A battery converter's transformer needs a magnetic core in two equal pieces, which close round a finished coil. Design one piece.

- The coil's former is a standard ETD 59: bore 22.4 mm, length 43.6 mm, flanges 43.2 mm in diameter.
- The coil's low-voltage side has 3 turns and sees a square wave of up to 58.4 V at 80 kHz.
- A stray direct current of up to 35 A in those turns must not saturate the core, also when it is hot.
- A cooling pad, hollowed for the coil, lies flat under the core's outer legs 10.9 mm below the coil's axis, and holding-down cushions 10.9 mm above it, over the core's outer edges.
- Between the parts that hold the core there are 64.8 mm of width.
- 80,000 pieces a year.

At 80 kHz the core must be ferrite, and manganese-zinc ferrite has the higher saturation of the two common kinds. The standard ETD 59 outline fits the former: a round middle leg of 21.65 mm in the 22.4 mm bore, and a window 22 mm deep, so that two pieces give 44 mm for a coil 43.6 mm long. The piece is 59.8 mm wide and 21.75 mm thick, with flat sides for the pad and the cushions.

The direct current decides the air gap. The middle leg is ground back 0.3 mm, which makes 0.6 mm in a pair. Then 35 A gives 4π x 10⁻⁷ x 3 x 35 / 0.0006 = 0.22 T. The square wave adds 58.4 / (4 x 80,000 x 3 x 368 mm²) = 0.165 T. The sum of 0.385 T is close to the limit of hot ferrite, and is to be tested.

All recesses open toward the mating face, so the piece is pressed in one direction and fired. Grinding then trues the outer legs and sets the gap.

The model, in CadQuery:

```python
"""Core half. ETD 59; the outer legs mate on z = 0, and the middle one is ground back for the air gap.
The coil's axis is z; the cooling pad lies toward -y, and the cushions toward +y."""

import cadquery as cq

CORE_W, CORE_H, CORE_LEG, CORE_WINDOW, CORE_WINDOW_H = 59.8, 31, 21.65, 44.7, 22  # ETD 59, one half
CORE_T, CORE_GAP = CORE_LEG + 0.1, 0.6  # the gap of a pair; half of it is ground from each middle leg

window = cq.Workplane("XY").circle(CORE_WINDOW / 2).circle(CORE_LEG / 2).extrude(CORE_WINDOW_H)
gap = cq.Workplane("XY").circle(CORE_LEG / 2 + 1).extrude(CORE_GAP / 2)

result = (
    cq.Workplane("XY")
    .box(CORE_W, CORE_T, CORE_H, centered=(True, True, False))
    .cut(window)
    .cut(gap)
)
```
